- Job: side board of the shorter, swinging ladder of a folding climbing triangle for children.
- Datum: the point, 562 mm above the floor, where both ladders' middle lines cross at 62 degrees. Distances run down this leg's middle line, at 59 degrees to the floor.
- Five 28 mm rungs at 113, 226, 339, 452 and 565, reaching 6.5 mm into the inner face; a 4 mm countersunk screw enters each from outside, 4 mm below its axis.
- Pivot: an 8 mm steel sleeve at 88.6, 8 mm toward the inner edge, with a 17 mm head on the inner face.
- Lock: an M6 stud at 151 on the middle line. Its 13.4 mm countersunk head is flush inside; a tee nut with a 7.7 mm barrel sits in the outer face.
- The other ladder's leg has its near edge 35 mm from its own middle line. Keep 12 mm clear of it while this leg folds by 61 degrees.
- Load, before a factor of 1.5: 1,280 N at the stud, about 1,400 N at the pivot.
- Indoors; 3,000 a year.

Two steel parts load this board close to its first rung, so the spacing there matters most. The 8.5 mm pivot hole leaves 7 mm of wood to the rung's pocket, and the sleeve's head clears the rung by 3 mm. Pivot pressure is 1,400 / (8 x 18) = 10 MPa.

I use 18 mm plywood, since crossed plies resist splitting at both holes. It leaves 11.5 mm behind the 6.5 mm pockets for the screws to clamp. Their holes lie 4 mm off the rungs' axes, so that no rung spins.

The stud's hole is 8 mm for the tee nut's barrel, countersunk on the inner face for the stud's head.

The leg is 70 mm wide with a half-round top, centred at 93.4 mm. That end stays 12.5 mm from the other leg when open. The foot is cut to the floor, with an 18 mm toe radius and a 12 mm heel radius.

A CNC router works both faces and rounds the outline to 3 mm; lacquer follows.

The part in OpenSCAD (millimetres):

```openscad
// Short leg front.

$fn = 96;

LEG_T = 18;
EDGE_R = 3;  // along the outline, on both faces
RUNG_D = 28;
PLAY = 0.5;  // in every housing and seat, before the coats
HOUSING = 5;
POCKET_D = RUNG_D + PLAY;
OFF_AXIS = 4;  // a rung's screws stand off its axis, so that it can't spin in its pockets
SCREW_HEAD = 8;
SCREW_HOLE = 4.5;
APEX_Z = 562;
LEG_ANGLE = 59;
LEG_W = 70;
TOE_R = 18;
HEEL_R = 12;
RUNG_PITCH = 113;
RUNG_COUNT = 6;  // every opening stays under the 89 mm torso probe of ASTM F1148
FINGER_GAP = 12.5;  // between long and short leg, from open to folded
PIVOT_IN = 8;  // from the short leg's middle toward its inner edge, clear of the first rung
LOCK_AT = 151;
TEE_HOLE = 8;  // for the M6 tee nut that holds the lock stud
PIVOT_HOLE = 8.5;
PLATE_GAP = 1.5;
STUD_HEAD = 13.44;

SPREAD = 180 - 2 * LEG_ANGLE;
SHORT_TOP = (LEG_W + FINGER_GAP) / sin(SPREAD);  // centre of the short leg's round end
PIVOT_AT = SHORT_TOP - PIVOT_IN * tan(SPREAD / 2);
SHORT_RUNGS = [for (k = [1 : RUNG_COUNT - 1]) [k * RUNG_PITCH, 0]];
SHORT_SCREWS = [for (p = SHORT_RUNGS) p + [OFF_AXIS, 0]];
SHORT_HOUSING = HOUSING + PLATE_GAP;  // deeper pockets make the short ladder narrower
LEG_PIVOT = [PIVOT_AT, PIVOT_IN];
LEG_LOCK = [LOCK_AT, 0];

toe = (APEX_Z + LEG_W / 2 * cos(LEG_ANGLE)) / sin(LEG_ANGLE);
heel = (APEX_Z - LEG_W / 2 * cos(LEG_ANGLE)) / sin(LEG_ANGLE);
edge = LEG_W / 2;
eps = 0.01;

// disc as thick as the leg, with both rims rounded
module rounded_disc(r) {
    rotate_extrude()
        hull() {
            square([r - EDGE_R, LEG_T]);
            for (z = [EDGE_R, LEG_T - EDGE_R])
                translate([r - EDGE_R, z])
                    circle(r = EDGE_R, $fn = 48);
        }
}

module board() {
    hull() {
        translate([SHORT_TOP, 0, 0])
            rounded_disc(edge);
        translate([toe - TOE_R / tan(LEG_ANGLE / 2), -edge + TOE_R, 0])
            rounded_disc(TOE_R);
        translate([heel - HEEL_R * tan(LEG_ANGLE / 2), edge - HEEL_R, 0])
            rounded_disc(HEEL_R);
    }
}

module through_hole(d) {
    translate([0, 0, -eps])
        cylinder(d = d, h = LEG_T + 2 * eps);
}

// through hole with a 90 degree countersink in the face at z = 0
module csk_hole(d, head) {
    through_hole(d);
    translate([0, 0, -eps])
        cylinder(r1 = head / 2 + eps, r2 = 0, h = head / 2 + eps);
}

difference() {
    board();

    for (p = SHORT_RUNGS)
        translate([p[0], p[1], -eps])
            cylinder(d = POCKET_D, h = SHORT_HOUSING + eps);

    for (p = SHORT_SCREWS)
        translate([p[0], p[1], LEG_T])
            mirror([0, 0, 1])
                csk_hole(SCREW_HOLE, SCREW_HEAD);

    translate(LEG_PIVOT)
        through_hole(PIVOT_HOLE);

    // the stud's head lies flush in the inner face
    translate(LEG_LOCK)
        csk_hole(TEE_HOLE, STUD_HEAD);
}
```
